Thumb button for a hand-held dispensing pipette, pressed once for every dose. Take the top of the stem as the datum, with heights downward from it.

- Stem: 4 mm steel, straight-knurled over its top 10 mm. The button must not work loose or turn.
- A guide collar, 10.9 mm across, is on the stem with its top face 7 mm down.
- Tower below: at the end of the stroke its top is 9.2 mm down. It reaches about 13.5 mm in front of the stem and 7 mm behind it, and is 26.5 mm wide; the button should cover most of it.
- Load: 25 N from the thumb, possibly at the front edge, 16 mm off the stem.
- Gloved hands of either side; alcohol wipes.
- 5,000 a year.

The thumb needs a broad top while the stem is only 4 mm thick, so the button is a hollow ABS moulding with walls of about 1.6 mm round a solid boss.

The boss is 8 mm across and sits on the collar. Its hole is 7 mm deep and tapers from 4.03 mm at the mouth to 3.91 mm at the bottom, so it starts easily on the knurl and tightens. It is pressed until the stem bottoms, which sets the height without a gauge. About 2.7 mm of plastic remains over the stem.

The underside is 8.5 mm below the datum. It hides the collar's top and still clears the tower by 0.7 mm at the end of the stroke.

In plan the button is 24 mm long and 26.9 mm wide near the back, to cover most of the tower. It is symmetrical for either hand. Its top slopes down to the front in a raised middle wedge and two lower wings, with edges rounded to 1.2 mm. The nose has a slightly raised panel.

The model, in CadQuery:

```python
"""Button. z = 0 is its underside, 8.5 mm below the stem's top, and z points up; the front is at -x and the stem's axis at x = STEM_X.
COLLAR_Z and BUTTON_Z are heights in the assembled pipette; only their difference counts here."""

from math import radians, tan
import cadquery as cq

DRAFT = 0.6
WALL = 2
EDGE_R = 1.2
STEM_X = 5
STEM_D = 4
COLLAR_Z = 178
COLLAR_H = 13
BUTTON_Z, BUTTON_H, PANEL_W, PANEL_H = 189.5, 11.2, 7.6, 4.6
BUTTON_WALL, BUTTON_GRIP = 1.6, 7
BUTTON_MIDDLE = ((-11, 5.4, 6.8), (13, 8.2, 13.4))  # front and rear: x, half width, height
BUTTON_WINGS = ((-10.2, 8.8, 4.2), (8.5, 13.8, 9.4))


def button_block(ends, inset):
    """One wedge of the button, less an inset."""
    (x0, half0, h0), (x1, half1, h1) = ends
    outline = cq.Workplane("XY").polyline([(x0, -half0), (x1, -half1), (x1, half1), (x0, half0)]).close()
    if inset:
        outline = outline.offset2D(-inset, "intersection")
    slope = cq.Plane((x0, 0, h0 - inset), xDir=(x1 - x0, 0, h1 - h0), normal=(h0 - h1, 0, x1 - x0))
    block = outline.extrude(BUTTON_H - inset, taper=1.5).cut(cq.Workplane(slope).rect(100, 100).extrude(20))
    if not inset:
        block = block.edges().filter(lambda e: e.Center().z > 0.1).fillet(EDGE_R)
    return block


seat = COLLAR_Z + COLLAR_H - BUTTON_Z

# hollow below, round a boss that is pressed on the stem's knurl until the stem bottoms
boss_r = STEM_D / 2 + WALL
boss = cq.Solid.makeCone(
    boss_r, boss_r + BUTTON_H * tan(radians(DRAFT)), BUTTON_H, cq.Vector(STEM_X, 0, seat)
)
room = (
    button_block(BUTTON_MIDDLE, BUTTON_WALL)
    .union(button_block(BUTTON_WINGS, BUTTON_WALL))
    .cut(cq.Workplane(obj=boss))
)

# raised on the nose
nose_x = BUTTON_MIDDLE[0][0]
panel_top = PANEL_W / 2 - PANEL_H / tan(radians(88))
panel_front = cq.Plane((nose_x - 0.25, 0, 0), xDir=(0, 1, 0), normal=(-1, 0, tan(radians(1.5))))
panel = (
    cq.Workplane("YZ", origin=(nose_x + 0.5, 0, 0))
    .polyline([(-PANEL_W / 2, 0), (PANEL_W / 2, 0), (panel_top, PANEL_H), (-panel_top, PANEL_H)])
    .close()
    .extrude(-1)
    .edges("|X and >Z")
    .fillet(1)
    .cut(cq.Workplane(panel_front).rect(20, 20).extrude(2))
)

wedges = button_block(BUTTON_MIDDLE, 0), button_block(BUTTON_WINGS, 0)


def on_seam(edge):
    """Whether the edge runs where the two wedges meet, above the bottom."""
    middle = edge.positionAt(0.5)
    point = cq.Vertex.makeVertex(*middle.toTuple())
    return middle.z > 0.1 and all(point.distance(wedge.val()) < 1e-3 for wedge in wedges)


grip_r = STEM_D / 2 + 0.015
grip = cq.Solid.makeCone(
    grip_r, grip_r - BUTTON_GRIP * tan(radians(0.5)), BUTTON_GRIP, cq.Vector(STEM_X, 0, seat)
)
button = (
    wedges[0]
    .union(wedges[1])
    .edges()
    .filter(on_seam)
    .fillet(0.6)
    .union(panel)
    .cut(room)
    .cut(cq.Workplane(obj=grip))
)

result = button
```
